- Job: joins a folding actuator to a ground skid on a 5.5 kg drone. It lies level in flight and swings down to land.
- Datum: the actuator's pivot, measured along the leg.
- Upper socket: 16.3 mm bore, floor at 7 mm, mouth at 23 mm, M3 cross bolt at 17 mm.
- Lower socket: 16.3 mm bore, mouth at 298 mm, floor at 322 mm, M3 cross bolt at 309 mm. The skid's axis is at 329 mm.
- Both bolts are parallel to the pivot. The joints may also be bonded.
- Loads: 100 N along the leg in a landing; 30 N fore and aft at the skid as it scuffs; 3 N m about the pivot, the actuator's peak.
- Outdoors, with cement splashes. Four a year.

The sockets settle the outside at 16 mm, so wall, alloy and length are what is left to choose. I take drawn 7075-T6 tube with a 0.7 mm wall, sawn to 314.5 mm. It weighs 30 g.

Scuffing bends it most: 30 N x 306 mm = 9.2 N m at the mouth of the upper socket. The section modulus is 123 mm³, so the stress is 75 MPa, and at most about 105 MPa across the bolt hole just inside. Both are far below yield. The actuator's 3 N m gives only about 23 MPa.

The tube starts on the upper floor and stops 0.5 mm short of the lower one. The bolts therefore set the position, and the saw cut needs no close tolerance. Two 3.2 mm holes go through both walls, 10 and 302 mm from the upper end. As they are parallel to the pivot, they lie on the neutral axis when the actuator loads the leg. The tube is anodised black, but wet cement attacks that too, so splashes must be wiped off.

The model, in build123d:

```python
"""Leg. It lies along x from its upper end, which is 7 mm from the pivot."""

from build123d import *

M3_CLOSE = 3.2
END_GAP = 0.5  # a sawn end stays off the floor of its bore where a bolt sets the length
TUBE_WALL = 0.7
LEG_D, LEG_START, LEG_END, LEG_BOLTS = 16, 7, 322, (17, 309)  # along the leg, from the pivot
BASE = (Align.CENTER, Align.CENTER, Align.MIN)
CUT = Mode.SUBTRACT
ALONG_Y = Rot(-90, 0, 0)


def barrel(d, start, end, axis=Location(), mode=Mode.ADD):
    """A round boss or bore from start to end along an axis."""
    with Locations(axis * Pos(0, 0, start)):
        Cylinder(d / 2, end - start, align=BASE, mode=mode)


d = LEG_D
length = LEG_END - LEG_START - END_GAP
wall = TUBE_WALL
holes = [(x - LEG_START, M3_CLOSE) for x in LEG_BOLTS]

with BuildPart() as tube:
    with BuildSketch(Plane.YZ):
        Circle(d / 2)
        Circle(d / 2 - wall, mode=CUT)
    extrude(amount=length)
    for x, hole in holes:
        with Locations((x, 0)):
            barrel(hole, -d, d, ALONG_Y, CUT)

result = tube.part
```
